- Lower half of a small hinge at the nose of a brick-built toy kart. The upper leaf carries the steering column's lower bearing.
- Datum: middle of the seat; x along the hinge line, y forward.
- Below: two studs, 4.85 mm across and 1.7 high, at x = ±4.
- The leaf's hinge line lies 5.6 mm up. Two lugs, outer faces at x = ±6.6 and radius 2.2, carry pivots 2.9 mm thick that end at x = ±7.1. They snap in from above.
- The leaf's flat underside passes 2.9 mm from the hinge line. It leans forward 26 degrees in use, and must not fold backward past level during building.
- A wall stands at y = -4.1.
- Load: 5 N along x, 9.8 mm from the hinge line, which pulls one pivot up with about 3.5 N.
- 200,000 a year; taken apart by hand.

The base starts as a hollow 1x2 plate, 15.8 x 7.8 x 3.2 mm, that grips the two studs. On its ends stand cheeks 1.1 mm thick with 3.0 mm pivot holes, which give the pivots 0.1 mm of play.

The cheeks' inner faces are at 6.7 mm, so each pivot catches by 0.4 mm. A ramp on the upper inner edge leads it in. The cheeks' tops are rounded to 2.7 mm about the hinge line, 0.2 less than the leaf's underside needs, so the leaf can lean forward over them.

A back wall, 1.1 mm thick, rises to 8.5 mm above the seat, just where the level leaf's underside lies, and stops it from folding backward. It is 10.4 mm wide and stands 1.5 mm clear of each cheek, because the cheeks have to spring during snapping.

ABS, injection moulded, with a slide at each end for the pivot holes. The gate is on the front wall, so the seat stays flat and the hinge line keeps its height.

The model, in FreeCAD:

```python
"""Hinge base."""

from math import radians, sqrt, tan

import FreeCAD as App
import Part
from FreeCAD import Vector

PITCH, GAP = 8, 0.2
UNIT = PITCH - GAP
PLATE, BRICK = 3.2, 9.6
SOCKET = 4.8  # room for a stud between walls and posts, 0.05 tight
POST, WALL = PITCH - SOCKET, (UNIT - SOCKET) / 2
TOP = 1.1
PLAY = 0.1
DRAFT = 0.5
LEAN = tan(radians(DRAFT))
PIVOT, PIVOT_Z = 3, 5.6
CHEEK, CHEEK_R = 1.1, 2.7
CHEEK_X = PITCH - GAP - CHEEK  # the cheeks' inner faces
CATCH = 0.4  # of the pivots in the cheeks


def size(studs):
    return studs * PITCH - GAP


def drafted_block(length, width, height):
    """A block centred on the Z axis, standing on z = 0, its sides leaning in by the draft."""
    x, y = length / 2, width / 2
    inset = height * LEAN
    # a wedge narrows along Y, so it is stood up
    block = Part.makeWedge(-x, 0, -y, inset - y, inset - x, x, height, y, y - inset, x - inset)
    block.rotate(Vector(0, 0, 0), Vector(1, 0, 0), 90)
    return block


# The room under a piece: studs are gripped between its walls and its post
depth = PLATE - TOP
lean = depth * LEAN
room = drafted_block(size(2) - 2 * WALL, size(1) - 2 * WALL, depth)
post = Part.makeCone((POST - PLAY) / 2, POST / 2, 1.1).fuse(
    Part.makeCone(POST / 2, POST / 2 + lean, depth - 1.1, Vector(0, 0, 1.1))
)
shell = drafted_block(size(2), size(1), PLATE).cut(room).fuse(post)

top, wall = PIVOT_Z + CHEEK_R, PIVOT_Z - PLATE + 1.6
wall_top = PLATE + wall
arc_start = Vector(CHEEK_X, CHEEK_R, PIVOT_Z)
arc_end = Vector(CHEEK_X, -sqrt(CHEEK_R**2 - (wall_top - PIVOT_Z) ** 2), wall_top)
arc = Part.Arc(arc_start, Vector(CHEEK_X, 0, top), arc_end).toShape()
sides = Part.makePolygon([
    arc_end,
    Vector(CHEEK_X, PLAY - UNIT / 2, wall_top),
    Vector(CHEEK_X, PLAY - UNIT / 2, PLATE),
    Vector(CHEEK_X, CHEEK_R, PLATE),
    arc_start,
])
cheek = Part.Face(Part.Wire([arc] + sides.Edges)).extrude(Vector(CHEEK, 0, 0))
hole = Part.makeCylinder(PIVOT / 2, CHEEK, Vector(CHEEK_X, 0, PIVOT_Z), Vector(1, 0, 0))
# a ramp leads the pivot in
ramp = Part.Face(Part.makePolygon([
    Vector(CHEEK_X, -CHEEK_R, top - 0.9),
    Vector(CHEEK_X + CATCH + PLAY, -CHEEK_R, top),
    Vector(CHEEK_X, -CHEEK_R, top),
    Vector(CHEEK_X, -CHEEK_R, top - 0.9),
])).extrude(Vector(0, 2 * CHEEK_R, 0))
cheek = cheek.cut(hole).cut(ramp)
cheeks = [cheek, cheek.mirror(Vector(0, 0, 0), Vector(1, 0, 0))]

# the back wall stands free of the cheeks, so that they can spring
back = drafted_block(2 * (CHEEK_X - WALL), CHEEK, BRICK - TOP - PLATE)
back.translate(Vector(0, PLAY - UNIT / 2 + CHEEK / 2, PLATE))

result = shell.multiFuse(cheeks + [back]).removeSplitter()
Part.show(result)
```
